- Raises a motor's power connector off the housing and shelters the leads' slack.
- Datum: the housing's flat top, z = 0, and the connector's axis; +x points to the output shaft.
- Below: Ø10 lead hole at x = -5; M3 threads at (±4, ±8.2); M4 earth thread at (6.5, 0). A nitrile gasket, 1 mm thick, wants a squeeze of a fifth.
- Above: connector plate 31 square, M3 x 10 screws 25 apart, on a gasket; 6.2 mm of each screw enters this part. A Ø14 plug hangs 2.2 below the top face.
- Three Ø1.5 leads pass in a grommet for a Ø7 hole, groove 5.5 long. They bend at 5 mm radius and curl at radius 10.5.
- Top face at most 35 up.
- It is part of the earth path.
- Coolant splash, IP65. One per motor, 20,000 a year.

A small hollow block with a floor, wanted in thousands, is a die casting: A380, faced and tapped from above.

- **Height 18 mm:** above the 3.5 mm floor this leaves room for the plug's tail and the leads' bends.
- **Bore Ø26 at the top:** it takes the leads' curl, and still leaves 3 mm of metal between it and the M3 threads in the corners. The threads are 7.5 deep for 6.2 mm of screw.
- **Land:** a Ø23 face stands 0.8 mm below the foot and stops on the housing. It sets the gasket's squeeze at 0.2 of 1 mm however hard the screws are pulled, and its bare metal carries the earth.
- **Lead spigot:** Ø9.8, 2 long, it locates the pedestal in the lead hole. With the floor it makes the 5.5 mm that the grommet's groove grips.
- **Screws:** those into the housing, four M3 and the earth screw, lie inside the bore, behind the gasket.

The model, in CadQuery:

```python
"""Pedestal."""

import math
import cadquery as cq

STOCK = 0.5  # left on cast faces for machining
DRAFT, CORE_DRAFT = 1, 2.5  # outside and inside of the die castings
DRILL_POINT = 140
LEAD_HOLE = 10
PEDESTAL_W, PEDESTAL_H = 32, 18
FOOT_OUT, FOOT_H, FOOT_SLOPE = 1.5, 4.5, 3
PEDESTAL_BORE, PEDESTAL_FLOOR, LAND_D, LEAD_BORE, PEDESTAL_SPIGOT_L = 26, 3.5, 23, 7, 2
PEDESTAL_SCREW_AT, M3_HOLE, M4_HOLE = (4, 8.2), 3.4, 4.5
LEAD_AT, EARTH_AT = (-5, 0), (6.5, 0)  # lead hole and earth screw, from the pedestal's middle
GASKET_GAP = 0.8
PLATE_SCREWS = 25
PLATE_THREAD = 7.5
PITCHES = {3: 0.5, 4: 0.7, 5: 0.8, 6: 1}


def lean(height, degrees=CORE_DRAFT):
    return abs(height) * math.tan(math.radians(degrees))


def revolved(corners):
    """A round body from its half section, as corners (radius, z)."""
    return cq.Workplane("XZ").polyline(corners).close().revolve(360, (0, 0, 0), (0, 1, 0))


def point(d):
    return lean(d / 2, 90 - DRILL_POINT / 2)


def tapped(d, depth):
    """A blind thread from z = 0 down, drilled three pitches deeper."""
    core, end = d - PITCHES[d], depth + 3 * PITCHES[d]
    return revolved([(0, 1), (d / 2, 1), (d / 2, -depth), (core / 2, -depth), (core / 2, -end), (0, -end - point(core))])


def pedestal_casting():
    """z = 0 is the land that stops on the housing; the foot points to +x."""
    top, pilot = PEDESTAL_H + STOCK, LEAD_HOLE / 2 - 0.1
    sections = []
    for z, out in ((GASKET_GAP, FOOT_OUT), (FOOT_H, FOOT_OUT), (FOOT_H + FOOT_SLOPE, 0), (top, 0)):
        wide = PEDESTAL_W + 2 * lean(top - z, DRAFT)
        section = cq.Sketch().rect(wide + out, wide).vertices().fillet(1).reset()
        sections.append(section.moved(cq.Location(cq.Vector(out / 2, 0, z))))

    land = revolved([(0, GASKET_GAP), (LAND_D / 2 + 0.1, GASKET_GAP), (LAND_D / 2, 0), (0, 0)])
    bore = (
        revolved([(0, top), (PEDESTAL_BORE / 2, top), (PEDESTAL_BORE / 2 - lean(top - PEDESTAL_FLOOR), PEDESTAL_FLOOR), (0, PEDESTAL_FLOOR)])
        .faces("<Z").edges().fillet(0.5)
    )
    spigot = revolved([(0, 0), (pilot, 0), (pilot - 0.1, -PEDESTAL_SPIGOT_L + 0.3), (pilot - 0.4, -PEDESTAL_SPIGOT_L), (0, -PEDESTAL_SPIGOT_L)])
    lead_bore = revolved([(0, PEDESTAL_FLOOR), (LEAD_BORE / 2 + 0.8, PEDESTAL_FLOOR), (LEAD_BORE / 2 + 0.25, PEDESTAL_FLOOR - 0.5), (LEAD_BORE / 2, -PEDESTAL_SPIGOT_L), (0, -PEDESTAL_SPIGOT_L)])
    return (
        cq.Workplane("XY").placeSketch(*sections).loft(ruled=True)
        .union(land)
        .cut(bore)
        .union(spigot.translate((*LEAD_AT, 0)))
        .cut(lead_bore.translate((*LEAD_AT, 0)))
    )


machined_off = (
    cq.Workplane("XY", origin=(0, 0, PEDESTAL_H))
    .rect(2 * PEDESTAL_W, 2 * PEDESTAL_W)
    .extrude(2 * STOCK)
)
thread = tapped(3, PLATE_THREAD).val()
receptacle_threads = (
    cq.Workplane("XY", origin=(0, 0, PEDESTAL_H))
    .rarray(PLATE_SCREWS, PLATE_SCREWS, 2, 2)
    .eachpoint(lambda loc: thread.moved(loc), useLocalCoordinates=True)
)
screw_holes = (
    cq.Workplane("XY")
    .rarray(2 * PEDESTAL_SCREW_AT[0], 2 * PEDESTAL_SCREW_AT[1], 2, 2)
    .circle(M3_HOLE / 2)
    .extrude(PEDESTAL_FLOOR + 1)
)
earth_hole = cq.Workplane("XY").center(*EARTH_AT).circle(M4_HOLE / 2).extrude(PEDESTAL_FLOOR + 1)

result = (
    pedestal_casting()
    .cut(machined_off)
    .cut(receptacle_threads)
    .cut(screw_holes)
    .cut(earth_hole)
)
```
